This plug closes the open end of a gripper's cylinder. Heights are from the body's base.
- The mouth is 35 mm across up to 7 mm, then a short taper leads to the 32 mm bore.
- A 1.5 mm thick bore circlip has its lower face at 3 mm and must hold the plug.
- An O-ring 28 x 2 seals it at 10 bar, which pushes it out with 804 N.
- On its inner face lies a rubber ring, 24 x 11.4 x 2 mm, which it must centre. The piston lands on that ring, and its underside has an 11 mm hole. If the rubber fails, the plug must catch the piston.
- An airway crosses the wall from 12.75 mm upward and must stay open.
- Nothing may stand out below the base.
- A fitter must be able to draw it out with a common screw.
- 800 a year.

The plug is turned from 6061-T6 bar. Spigot, flange and O-ring groove come from one chucking, so they run true, and it is anodised clear.

The 34.9 mm flange rests on the circlip. The 31.9 mm spigot enters the bore and ends at 12.5 mm, just below the airway. A groove 28.8 mm at its floor squeezes the 2 mm O-ring by a fifth.

A 12 mm pilot, 1.4 mm high, stretches the rubber ring and centres it. The rubber stands 0.6 mm above it. If that is crushed, the pilot catches the rim of the piston's hole, though only on a ring 0.2 mm wide, so this is for emergencies.

A blind M5 thread takes the drawing screw. With its drill point the hole is over 10 mm deep and would break through the plate, so a 14 mm boss adds 4 mm inside the circlip. It ends 0.5 mm above the base.

The part in build123d (millimetres):

```python
"""End plug. The origin lies on the face that bears on the circlip."""

import math
from build123d import *

M5 = (5, 0.8, 4.2, 5.4)
DRILL_POINT = 140
PILOT_PITCHES = 3  # a blind hole is drilled this many pitches deeper than its thread
LEAD = 0.3  # lead-in of holes and spigots
BORE = 32
MOUTH_D, MOUTH_DEPTH = 35, 7
CLIP_Z = 3
CLIP_T = 1.5
ROD_D = 12
PLUG_TOP_Z, PLUG_PLAY = 12.5, 0.1
PLUG_BOSS_D, PLUG_BOSS_H, PULLER_DEPTH = 14, 4, 7  # with a blind M5 thread to draw the plug out by
PLUG_PILOT_H = 1.4  # centres the lower bumper, and catches the piston before that is crushed
ORING_GROOVE_D, ORING_GROOVE_W, ORING_Z = 28.8, 2.6, 10
PLUG_Z = CLIP_Z + CLIP_T


def point_length(d):
    """Length of a drill's point."""
    return d / 2 / math.tan(math.radians(DRILL_POINT / 2))


def pilot_depth(thread, depth):
    """Depth of the tap drill's full diameter under a blind thread."""
    return depth + PILOT_PITCHES * thread[1]


def half_section(*points):
    """A closed outline of (radius, z) points, to be revolved about z."""
    with BuildSketch(Plane.XZ) as section:
        with BuildLine():
            Polyline(*points, close=True)
        make_face()
    return section.sketch


def blind_hole(d, depth, drill, drill_depth, mouth):
    """A tapped or reamed hole down from z = 0: chamfer, full size, pilot and drill point."""
    with BuildPart() as hole:
        revolve(half_section((0, 0), (mouth / 2, 0), (d / 2, (d - mouth) / 2), (d / 2, -depth), (drill / 2, -depth),
                             (drill / 2, -drill_depth), (0, -drill_depth - point_length(drill))), Axis.Z)
    return hole.part


def tapped_hole(thread, depth):
    return blind_hole(thread[0], depth, thread[2], pilot_depth(thread, depth), thread[3])


flange, r, groove = (MOUTH_D - PLUG_PLAY) / 2, (BORE - PLUG_PLAY) / 2, ORING_GROOVE_D / 2
step, top, low = MOUTH_DEPTH - PLUG_Z - PLUG_PLAY, PLUG_TOP_Z - PLUG_Z, ORING_Z - PLUG_Z - ORING_GROOVE_W / 2
boss, pilot = PLUG_BOSS_D / 2, ROD_D / 2
with BuildPart() as plug:
    revolve(half_section(
        (0, -PLUG_BOSS_H), (boss - LEAD, -PLUG_BOSS_H), (boss, LEAD - PLUG_BOSS_H), (boss, 0), (flange, 0), (flange, step - LEAD),
        (flange - LEAD, step), (r, step), (r, low), (groove, low), (groove, low + ORING_GROOVE_W), (r, low + ORING_GROOVE_W),
        (r, top - LEAD), (r - LEAD, top), (pilot, top), (pilot, top + PLUG_PILOT_H - LEAD), (pilot - LEAD, top + PLUG_PILOT_H),
        (0, top + PLUG_PILOT_H)), Axis.Z)
    with Locations(Plane((0, 0, -PLUG_BOSS_H), z_dir=(0, 0, -1))):
        add(tapped_hole(M5, PULLER_DEPTH), mode=Mode.SUBTRACT)

result = plug.part
```
